This cover closes a small gearbox from above. Origin: main shaft's axis at the split; z up, mm.

- Main shaft: 3 diameter, ends at z 4.85; a bevel gear is pressed on below last. Its upper gear's 5.2 hub ends at 1.65 and needs an upper stop.
- Worm shaft: 2 diameter, at (-6.5, 13.5), passing out upward. Its 15-diameter wheel ends at 1.5, its 3.4 collar at 2.2.
- Motor: along x at y 3.8, from x -40.8 to -15.8; 20.1 wide, 15.1 over flats, centred on the split, with 6.1 end bosses. It must not turn. Its shaft carries a 6.5-diameter worm from x -13.8 to -3.3, and two tags leave its rear end, 6.6 to either side of its axis.
- Case: a rim 1 wide round rooms of radius 12.4 about the main shaft and 8 about (-6.5, 13.5) and (6.5, 13.5), and round the worm and motor; spigots 3.7 x 0.6 with 1.8 pilots at (12, -12), (-33, 18.5), (-33, -11), (6.5, 26.2).
- Outside, a 14-diameter gear turns from z 5.05 on the worm shaft. Its twin, 7.3 high with a 5 bore, needs a bearing at (6.5, 13.5). Each of the two is pulled by its own belt with up to 5 N at z 10.55.
- The main and worm shafts turn at up to 375 rpm, greased.
- 200,000 yearly.

Three bearings, a motor clamp and a lid can be one moulding if the plastic is itself a good bearing, so I choose acetal. Walls are 1 mm.

The roof over the gears is at z 4.85, just under the outer gears. Over the motor it steps up, and its inside lies on the upper flat at 7.55, which clamps the motor and stops it turning.

Bosses hang from the roof to 0.2 mm above the gear's hub and the worm shaft's collar, so they are bearings and end stops together. Bores have 0.12 mm of play. The main shaft's bore is open at the top, so an anvil can back the shaft when a gear is pressed on its lower end.

The outer gear runs on a 4.8 mm post, 7.7 high, with a pilot for a screw and washer. The belt bends it with up to 5 x 5.7 = 28.5 N mm, or 2.6 MPa at its foot. The other belt pulls the worm shaft 6.9 mm above the middle of its bore here, and the case's bearing is 11.3 mm below that, so the bore carries 5 x 18.2 / 11.3 = 8 N. Over 2 x 2.45 mm that is 1.6 MPa, which greased acetal bears at this speed. Four lugs sit over the case's spigots, which locate the halves.

CAD program (FreeCAD, mm):

```python
"""Gearbox cover. Here the split is at z = 32.65 (SPLIT_Z), not at 0 as in the brief; x and y are the same."""

import math
import FreeCAD as App
import Part
from FreeCAD import Vector

WALL = 1.0
DRAFT = 1.0
SLIM = 0.6  # draft on the outer gear's post
PILOT = 1.8
CLEAR = 2.6
BOSS = 4.6
SPIGOT_D, SPIGOT_H, LUG = 3.7, 0.6, 1.6  # a boss's spigot locates the lug that is screwed to it
RUN = 0.12  # play of a steel shaft in a moulded bore
ROOF_Z = 24.1
MAIN_SHAFT_D = 3
COLLAR_H = 0.7
MODULE = 0.5
WORM_WHEEL_TEETH, PINION_TEETH, MAIN_TEETH, TAKEOFF_TEETH = 28, 15, 45, 26
WORM_D = 5.5
MAIN_CENTRES = MODULE * (PINION_TEETH + MAIN_TEETH) / 2
TAKEOFF_X = MODULE * TAKEOFF_TEETH / 2
TAKEOFF_Y = math.sqrt(MAIN_CENTRES**2 - TAKEOFF_X**2)
WORM_Y = TAKEOFF_Y - (MODULE * WORM_WHEEL_TEETH + WORM_D) / 2
MOTOR_D = 20.1
MOTOR_FLATS = 15.1
MOTOR_L = 25
MOTOR_BOSS_D = 6.1
MOTOR_TAG = 6.6
MOTOR_X = -15.8
SPLIT_Z = ROOF_Z + WALL + MOTOR_FLATS / 2
MAIN_ROOM_R, TAKEOFF_ROOM_R, LID_Z = 12.4, 8, 37.5
WORM_WHEEL_W = 3
END_PLAY, MAIN_HUB_Z = 0.2, 34.3
WORM_SHAFT_D = 2
IDLER_POST_D = 4.8
CASE_LUGS = [((12, -12), -45), ((-33, 18.5), 90), ((-33, -11), -90), ((6.5, 26.2), 90)]  # place, and the way that it stands out
BELT_Z = 43.2
PULLEY_W = 3.6
WASHER_Z = BELT_Z + PULLEY_W / 2 + 0.2
CENTRE = (0, 0)


def lean(height, draft=DRAFT):
    return height * math.tan(math.radians(draft))


def both(x, y):
    return [(-x, y), (x, y)]


WORM_SHAFT_AT, IDLER_GEAR_AT = both(TAKEOFF_X, TAKEOFF_Y)


def oblong(w, l, at, z, r=0):
    x, y = at
    corners = [(1, 1), (-1, 1), (-1, -1), (1, -1)]
    points = [Vector(x + i * (w / 2 - r), y + j * (l / 2 - r), z) for i, j in corners]
    if not r:
        return Part.makePolygon(points + points[:1])
    arcs = [Part.makeCircle(r, p, Vector(0, 0, 1), 90 * i, 90 * i + 90) for i, p in enumerate(points)]
    edges = []
    for arc, following in zip(arcs, arcs[1:] + arcs[:1]):
        start = arc.valueAt(arc.LastParameter)
        end = following.valueAt(following.FirstParameter)
        edges += [arc, Part.makeLine(start, end)]
    return Part.Wire(edges)


def prism(w, l, at, z0, z1, r=0):
    """The solid that has this outline at z0 and narrows toward z1."""
    inset = lean(abs(z1 - z0))
    end = oblong(w - 2 * inset, l - 2 * inset, at, z1, r - inset if r else 0)
    return Part.makeLoft([oblong(w, l, at, z0, r), end], True, True)


def rod(d, z0, z1, at=CENTRE, draft=0):
    """A round boss or hole of diameter d at z0, which narrows toward z1 by its draft."""
    base, way, height = Vector(at[0], at[1], z0), Vector(0, 0, z1 - z0), abs(z1 - z0)
    if draft:
        return Part.makeCone(d / 2, d / 2 - lean(height, draft), height, base, way)
    return Part.makeCylinder(d / 2, height, base, way)


def bore(d, mouth, end, at=CENTRE, lead=0.3):
    """A hole with a lead-in at its mouth."""
    lead_in = Part.makeCone(d / 2 + lead, d / 2, lead, Vector(at[0], at[1], mouth), Vector(0, 0, end - mouth))
    return rod(d, mouth, end, at).fuse(lead_in)


def cross_rod(d, length, at):
    x, y, z = at
    return Part.makeCylinder(d / 2, length, Vector(x - length / 2, y, z), Vector(1, 0, 0))


def tongue(at, way, length=4.5):
    """A round-ended ear that reaches back from a screw to its wall."""
    r = BOSS / 2 + 0.4
    end = Part.Arc(Vector(0, -r, 0), Vector(r, 0, 0), Vector(0, r, 0)).toShape()
    sides = Part.makePolygon([Vector(0, r, 0), Vector(-length, r, 0), Vector(-length, -r, 0), Vector(0, -r, 0)])
    ear = Part.Face(Part.Wire([end] + sides.Edges)).extrude(Vector(0, 0, LUG))
    ear.Placement = App.Placement(Vector(at[0], at[1], SPLIT_Z), App.Rotation(Vector(0, 0, 1), way))
    return ear


def motor_pocket(offset, z):
    return prism(
        MOTOR_L + 0.3 + 2 * offset,
        MOTOR_D + 0.3 + 2 * offset,
        (MOTOR_X - MOTOR_L / 2, WORM_Y),
        SPLIT_Z,
        z,
        0.4 + offset,
    )


def motor_ports():
    """Seats of the motor's two bearing bosses, and ways out for its tags."""
    rear = MOTOR_X - MOTOR_L
    ports = [cross_rod(MOTOR_BOSS_D + 0.1, 2.4, (x, WORM_Y, SPLIT_Z)) for x in (MOTOR_X + 0.6, rear - 0.6)]
    ports += [cross_rod(3.6, 2.4, (rear - 0.6, WORM_Y + y, SPLIT_Z)) for y in (-MOTOR_TAG, MOTOR_TAG)]
    return ports


def case_half(gear_z, motor_z):
    """The outside of one half of the gearbox, from the split to its floor or roof."""
    return [
        rod(2 * (MAIN_ROOM_R + WALL), SPLIT_Z, gear_z, draft=DRAFT),
        rod(2 * (TAKEOFF_ROOM_R + WALL), SPLIT_Z, gear_z, WORM_SHAFT_AT, DRAFT),
        rod(2 * (TAKEOFF_ROOM_R + WALL), SPLIT_Z, gear_z, IDLER_GEAR_AT, DRAFT),
        prism(8, 2 * WORM_D + 2 * WALL, (MOTOR_X + 4, WORM_Y + 1), SPLIT_Z, gear_z),
        motor_pocket(WALL, motor_z),
    ]


def case_room(gear_z, motor_z):
    return [
        rod(2 * MAIN_ROOM_R, SPLIT_Z, gear_z, draft=DRAFT),
        rod(2 * TAKEOFF_ROOM_R, SPLIT_Z, gear_z, WORM_SHAFT_AT, DRAFT),
        rod(2 * TAKEOFF_ROOM_R, SPLIT_Z, gear_z, IDLER_GEAR_AT, DRAFT),
        prism(8, 2 * WORM_D, (MOTOR_X + 5.15, WORM_Y + 1), SPLIT_Z, gear_z),
        motor_pocket(0, motor_z),
    ] + motor_ports()


lugs, roof, motor_roof = [at for at, _ in CASE_LUGS], LID_Z - WALL, SPLIT_Z + MOTOR_FLATS / 2
thrust_z = SPLIT_Z + WORM_WHEEL_W / 2 + COLLAR_H + END_PLAY

outside = case_half(LID_Z, motor_roof + WALL) + [tongue(at, way) for at, way in CASE_LUGS]
cover = outside[0].multiFuse(outside[1:]).removeSplitter()
for room in case_room(roof, motor_roof):
    cover = cover.cut(room)
for at in lugs:
    cover = cover.cut(rod(SPIGOT_D + 0.1, SPLIT_Z, SPLIT_Z + SPIGOT_H + 0.05, at))
    cover = cover.cut(rod(CLEAR, SPLIT_Z, SPLIT_Z + LUG, at))
cover = cover.removeSplitter()

# Upper bearings, and the post of the idler gear
cover = cover.fuse(rod(MAIN_SHAFT_D + 2.1, roof, MAIN_HUB_Z + END_PLAY))
cover = cover.cut(bore(MAIN_SHAFT_D + RUN, MAIN_HUB_Z + END_PLAY, LID_Z))  # open, so that an anvil backs the shaft while the bevel gear is pressed on
cover = cover.fuse(rod(BOSS, roof, thrust_z, WORM_SHAFT_AT))
cover = cover.cut(bore(WORM_SHAFT_D + RUN, thrust_z, LID_Z, WORM_SHAFT_AT, 0.15))
cover = cover.fuse(rod(IDLER_POST_D, LID_Z, WASHER_Z, IDLER_GEAR_AT, SLIM))
cover = cover.cut(bore(PILOT, WASHER_Z, LID_Z + 0.5, IDLER_GEAR_AT, 0.15))

result = cover.removeSplitter()
Part.show(result)
```
